- Folding arm of a small drone: carries a rotor at one end and hinges to the body at the other.
- Datum (mm): rotor axis, z from the pod's foot; x toward the hinge.
- Hinge at (65.3, 4.5). Below: a post of 3.2, 2.2 tall, on a ledge at z 6.8, and a sprung bump, 2.2 diameter, 0.75 high, 4.1 from the hinge, at 126.5° from x when folded and 6.5° when open. Above: a bearing of 5.2 bore, 2 deep, from z 15.
- Motor: 7 x 20, axis z 5.9, front face x 8.3; it needs cooling air. Its plug, 2.8 x 1.2, must pass through the hinge.
- Rotor bearing cap: spigot 15.4, rim 18.1, seated at z 12.1. Under it turns a gear 12.4 across, its teeth from z 7.0 up, which the motor drives.
- A cover closes the underside as far as x 60.2, top face z 2.3, climbing to z 8.2 between x 53 and 56.4. Two 1.4 x 5 screws hold it from below, at (1, 5.8) and at (33.5, 0), where a boss lifts its top to z 3.5.
- Guard: two 1.6 pins, 5 long, 19 apart across the rotor axis, from above; tongue 4 wide at the outer end.
- Lift 0.35 N; landings and 1 m falls.
- 200,000 a year.

Lift bends the arm by only 0.35 N x 65.5 mm = 23 N·mm, so falls and the motor's size set its section. It is a hollow ABS beam with 1.2 mm walls, 11 mm wide, which leaves about 0.7 mm beside the motor. Falls are not yet proven. Near the hinge, at x 57, the beam is a channel only 7.6 mm deep, with a section modulus of about 32 mm³; at ABS's 40 MPa it yields under 40 x 32 / 57 = 22 N on the pod. A 1 m fall onto a hard floor can exceed that, so drop the first mouldings onto one pod, and thicken the walls there, above the cover, if they crack. Injection moulding suits it, because the whole inside is open from below or above.

The root is a boss of 5 mm radius, cored into pockets so that it doesn't sink. Its upper journal is 5.0 mm across with a 3.2 mm bore; the plug measures 3.05 mm across its corners and passes. Two dimples under the root catch the bump, folded and open. The open one is shallower, so the spring keeps pressing and the arm doesn't rattle in flight.

Twelve holes of 1.8 mm over the motor let air in. Two lugs beside the pod take the guard's pins, and a notch 4.2 mm wide in the outer skirt takes its tongue. The lugs' bores run on up the pod's wall as grooves, so that the pins can come straight down. Their inner sides stand 9.5 - 0.8 = 8.7 mm from the rotor axis, and a bearing cap with a rim of 18.1 mm reaches 9.05 mm, so each pin would strike it by 0.35 mm. The cap's designer is therefore asked for a rim of 17.0 mm: it leaves 8.7 - 8.5 = 0.2 mm beside each pin, and still rests on 0.75 mm of the pod's wall.

CAD program (CadQuery, mm):

```python
"""Rear arm left."""

from math import acos, cos, degrees, radians, sin, tan
import cadquery as cq

SIDES = (-1, 1)  # left, right
WALL, STOUT, RIB, DRAFT = 1.0, 1.2, 1.0, 1.0  # the stout wall is the arm's
PILOT_D = 1.1
BOSS_D = 3.2
PILOT_DEPTH = 5.0
EDGE_R = 0.4
HINGE, HEEL, NECK = (65.3, 4.5), (12, 6), 114
UNDER, STEP = (0.8, 1.1), (53.5, 57.0)
ROOT_Z, ROOT_TOP = 7.0, 15.0
EAVES, RISE, RIDGE, HUMP = (11.5, 14.4), (0.5, 0.3), 1.8, 57.5
REAR_YAW = 7.5
REAR_OPEN = 120
ARM_Y, ROOT_R = 5.5, 5.0
JOURNAL_D = 5.0
JOURNAL_BORE = 3.2
JOURNAL_H = 2.0
POST_D = 3.2
PLAY = 0.2
BUMP_R, BUMP_D, BUMP_H, BUMP_RAMP, REAR_BUMP = 4.1, 2.2, 0.75, 35, 134
BUMP_FOOT = 0.15  # the bump's ramp begins so far above the ledge, within the root's end play
PRELOADS = (0, 0.25)  # how far the bump's spring stays bent in the folded and in the open dimple: it doesn't creep in storage
LEAD_SLOT = 1.8
VENT_D, VENT_EASE, VENT_X, VENT_Y = 1.8, 0.4, (12.2, 15.8, 19.4, 23.0), (-3.1, 0, 3.1)
POD_R, POD_H, POD_BORE, POD_WAIST_Z = 9.15, 12.1, 7.75, 6.6
SKIRT_X, SKIRT_R, SKIRT_H, NOTCH_W, NOTCH_Z = -11.4, 5.5, 6.8, 4.2, 1.6
LUG_Y, LUG_D, LUG_BORE = 9.6, 3.7, 1.9
COVER_Z = 1.1
ARM_SCREWS = [((1, 5.8), COVER_Z), ((33.5, 0), COVER_Z + STOUT)]  # place, and level of the head's seat
MOTOR_D = 7
MOTOR_L = 20
MOTOR_X = 8.3
MOTOR_Z = 5.9
CRADLES_X, MOTOR_PLAY = (10.4, 25.6), 0.4  # the play is for the can's length


def outline(corners, inset=0.0, plane="XY", offset=0.0):
    """The closed line through corners (x, y) or (x, y, radius), moved inward by inset."""
    points = [cq.Vector(c[0], c[1]) for c in corners]
    hand = 1 if sum(a.cross(b).z for a, b in zip(points, points[1:] + points[:1])) > 0 else -1
    ends, arcs = [], []
    for k, corner in enumerate(corners):
        before = (points[k] - points[k - 1]).normalized()
        after = (points[(k + 1) % len(points)] - points[k]).normalized()
        normals = [cq.Vector(-way.y, way.x) * hand for way in (before, after)]
        point = points[k] + (normals[0] + normals[1]) * (inset / (1 + normals[0].dot(normals[1])))
        convex = 1 if before.cross(after).z * hand > 0 else -1
        radius = max(corner[2] - inset * convex, 0.2) if len(corner) > 2 else 0
        reach = radius * tan(before.getAngle(after) / 2)
        ends.append((point - before * reach, point + after * reach))
        arcs.append([cq.Edge.makeTangentArc(ends[-1][0], before, ends[-1][1])] if radius else [])
    edges = [edge for k in range(len(ends)) for edge in (cq.Edge.makeLine(ends[k - 1][1], ends[k][0]), *arcs[k])]
    return cq.Wire.assembleEdges(edges).moved(cq.Location(cq.Workplane(plane).workplane(offset=offset).plane))


def prism(corners, start, end, draft=0.0, inset=0.0, plane="XY"):
    """The outline from height start to end over plane; with draft it narrows toward end."""
    first = outline(corners, inset, plane, start)
    if not draft:
        return cq.Workplane(plane).add(first).toPending().extrude(end - start)
    last = outline(corners, inset + abs(end - start) * tan(radians(draft)), plane, end)
    return cq.Workplane(obj=cq.Solid.makeLoft([first, last], True))


def block(x0, x1, y0, y1, start, end, draft=0.0):
    return prism([(x0, y0), (x1, y0), (x1, y1), (x0, y1)], start, end, draft)


def post(at, d, start, end, draft=0.0):
    """A round post or hole, d across at start; with draft it narrows toward end."""
    base, way = cq.Vector(at[0], at[1], start), cq.Vector(0, 0, 1 if end > start else -1)
    height = abs(end - start)
    if not draft:
        return cq.Workplane(obj=cq.Solid.makeCylinder(d / 2, height, base, way))
    return cq.Workplane(obj=cq.Solid.makeCone(d / 2, d / 2 - height * tan(radians(draft)), height, base, way))


def pilot(at, mouth):
    """The hole for a thread-forming screw, with its lead-in."""
    return [post(at, PILOT_D + 0.05, mouth, mouth + PILOT_DEPTH, 0.6), post(at, PILOT_D + 0.5, mouth, mouth + 0.3, 45)]


def polar(centre, radius, angle):
    return centre[0] + radius * cos(radians(angle)), centre[1] + radius * sin(radians(angle))


def corner_round(centre, radius, start, end):
    """The corner whose rounding is the arc about centre between two angles."""
    return *polar(centre, radius / cos(radians(end - start) / 2), (start + end) / 2), radius


ARM_START = 4


def arm_plan():
    (x, y), (angle, radius) = HINGE, HEEL
    heel_x = x + (ROOT_R + (y + ARM_Y) * sin(radians(angle))) / cos(radians(angle))
    neck_x = x + (ROOT_R + (y - ARM_Y) * sin(radians(NECK))) / cos(radians(NECK))
    return [(ARM_START, -ARM_Y), (heel_x, -ARM_Y, radius), corner_round(HINGE, ROOT_R, angle, NECK), (neck_x, ARM_Y, 8), (ARM_START, ARM_Y)]


def arm_form(depth=0.0):
    """The arm's beam with its ridged back, and its flat root; or the surface depth below them."""
    sides = prism(arm_plan(), -4, 16, DRAFT, depth - 4 * tan(radians(DRAFT)))
    sections = []
    for x, k in ((ARM_START - 1, 0), (HUMP, 1)):
        eaves, crown = EAVES[k] - depth, EAVES[k] + RISE[k] - depth
        edge = crown - (crown - eaves) * (9 - RIDGE) / (ARM_Y - RIDGE)
        corners = [(RIDGE, crown), (9, edge), (9, -5), (-9, -5), (-9, edge), (-RIDGE, crown)]
        sections.append(outline(corners, plane="YZ", offset=x))
    beam = sides.intersect(cq.Workplane(obj=cq.Solid.makeLoft(sections, True)))
    root = sides.intersect(block(HUMP, 80, -8, 12, -5, ROOT_TOP - depth))
    if not depth:
        beam = beam.edges().filter(lambda e: e.Length() > 30 and e.Center().z > 5 and abs(e.Center().y) > 4).fillet(EDGE_R)
        root = root.edges(">Z").filter(lambda e: e.Center().x > HUMP + 1).fillet(EDGE_R / 2)
    return beam.union(root)


def along(ends, x):
    """Where a line of the arm's back, given by its levels at both ends, passes x."""
    return ends[0] + (ends[1] - ends[0]) * (x - ARM_START + 1) / (HUMP - ARM_START + 1)


def vents():
    """The cooling holes in the arm's back: place, and the level from which the mouth is eased."""
    return [((x, y), along(EAVES, x) + along(RISE, x) * min(1, (ARM_Y - abs(y)) / (ARM_Y - RIDGE)) - VENT_EASE) for x in VENT_X for y in VENT_Y]


def under_arm():
    """All that lies below the arm's rim."""
    rim = [(-30, 0), (7.4, 0), (8.6, UNDER[0]), (STEP[0], UNDER[1], 1), (STEP[1], ROOT_Z, 1), (95, ROOT_Z), (95, -20), (-30, -20)]
    return prism(rim, -30, 30, plane="XZ")


def dimples():
    """Where the detent's bump lies under the root, folded and open."""
    folded = REAR_BUMP - REAR_YAW
    return [polar(HINGE, BUMP_R, angle) for angle in (folded, folded - REAR_OPEN)]


def root_hollows():
    """What is cored from the root's boss: four pockets, the bore for the post, the way of the leads and the detent's dimples"""
    (x, y), low, high = HINGE, ROOT_Z, ROOT_TOP - STOUT
    bore, cheek, ramp = POST_D + PLAY, LEAD_SLOT / 2 + RIB, 90 - BUMP_RAMP
    pockets = post(HINGE, 2 * (ROOT_R - STOUT) - 0.1, low, high, 0.8).cut(post(HINGE, bore + 2 * RIB, low, high, -0.8))
    for plan in ((x - RIB / 2, x + RIB / 2, y - 5, y + 5), (x, x + 5, y - RIB / 2, y + RIB / 2), (x - 5, x, y - cheek, y + cheek)):
        pockets = pockets.cut(block(*plan, low, high, -0.6))
    seats = [post(at, BUMP_D - 2 * (PLAY + bent - BUMP_FOOT) * tan(radians(ramp)), low, low + BUMP_H - PLAY - bent + 0.1, ramp)
             for at, bent in zip(dimples(), PRELOADS)]
    return [pockets, post(HINGE, bore + 0.05, low, high, DRAFT), post(HINGE, bore + 0.6, low, low + 0.4, 45),
            block(x - ROOT_R - 0.5, x, y - LEAD_SLOT / 2, y + LEAD_SLOT / 2, low, high, 0.6), *seats]


def pod_bore():
    """The pod's inside: the lower part is drawn down, the upper part up."""
    d = 2 * POD_BORE - 0.2
    return post((0, 0), d - 0.2, POD_WAIST_Z, -1, -3), post((0, 0), d, POD_WAIST_Z, POD_H + 1, -DRAFT)


def motor_seat():
    return cq.Workplane("YZ", origin=(MOTOR_X, 0, MOTOR_Z)).circle((MOTOR_D + 0.05) / 2).extrude(MOTOR_L + MOTOR_PLAY)


def make_arm():
    cover_top = COVER_Z + STOUT
    tangent = degrees(acos((POD_R - SKIRT_R) / (-SKIRT_X - SKIRT_R)))
    pod = post((0, 0), 2 * POD_R, 0, POD_H, DRAFT)
    skirt = prism([polar((0, 0), POD_R - 0.2, 180 - tangent - 6), corner_round((SKIRT_X + SKIRT_R, 0), SKIRT_R, 180 - tangent, 180 + tangent),
                   polar((0, 0), POD_R - 0.2, 180 + tangent + 6)], 0, SKIRT_H, DRAFT)
    notch = block(-13, 0.25 - POD_R, -NOTCH_W / 2, NOTCH_W / 2, NOTCH_Z, SKIRT_H + 1, -DRAFT).cut(pod)
    shell = arm_form().cut(post((0, 0), 2 * POD_R, POD_H, 16, -DRAFT)).union(pod).union(skirt).cut(notch)
    for side in SIDES:  # sockets for a propeller guard
        shell = shell.union(post((0, side * LUG_Y), LUG_D, 0, SKIRT_H - 0.2, DRAFT))
        shell = shell.cut(post((0, side * (LUG_Y - 0.1)), LUG_BORE, POD_H, WALL, 0.6))
    shell = shell.cut(under_arm())
    for hollow in (arm_form(STOUT), *pod_bore()):
        shell = shell.cut(hollow)

    inside = arm_form(WALL / 2)
    for x in CRADLES_X:
        cradle = block(x - STOUT / 2, x + STOUT / 2, -6, 6, MOTOR_Z + 0.1, 16, -0.6)
        shell = shell.union(cradle.intersect(inside).cut(motor_seat()))
    (in_pod, _), (in_arm, sunk) = ARM_SCREWS
    shell = (
        shell.union(post(in_pod, BOSS_D - 0.1, cover_top, POD_WAIST_Z, -0.6))
        .union(block(in_pod[0] - 1, in_pod[0] + 1, in_pod[1] + 1, POD_BORE + 0.2, cover_top, POD_WAIST_Z, -0.6))
        .union(post(in_arm, BOSS_D, sunk + STOUT, 16, -0.6).intersect(inside))
    )
    for hole in (*pilot(in_pod, cover_top), *pilot(in_arm, sunk + STOUT)):
        shell = shell.cut(hole)
    for angle in (180, 280):  # ribs on which the cover lies, at the pod's outer end and across from its screw
        rib = block(POD_BORE - 1.4, POD_BORE + 0.3, -STOUT / 2, STOUT / 2, cover_top, POD_WAIST_Z, -0.6)
        shell = shell.union(rib.rotate((0, 0, 0), (0, 0, 1), angle))

    shell = shell.union(block(HINGE[0] - 7, HINGE[0] - 7 + STOUT, -ARM_Y, 0, ROOT_Z + STOUT, 16, -0.6).intersect(inside))
    shell = shell.union(post(HINGE, 2 * ROOT_R - 0.2, ROOT_Z, 16, -0.6).intersect(inside))
    for hollow in root_hollows():
        shell = shell.cut(hollow)
    shell = (
        shell.union(post(HINGE, JOURNAL_D, ROOT_TOP - 0.5, ROOT_TOP + JOURNAL_H - 0.3))
        .union(post(HINGE, JOURNAL_D, ROOT_TOP + JOURNAL_H - 0.3, ROOT_TOP + JOURNAL_H, 45))
        .cut(post(HINGE, JOURNAL_BORE, ROOT_TOP - STOUT - 0.1, ROOT_TOP + JOURNAL_H))
    )
    for at, z in vents():
        shell = shell.cut(post(at, VENT_D, 9, z)).cut(post(at, VENT_D, z, z + 1.2, -25))
    return shell


result = make_arm()
```
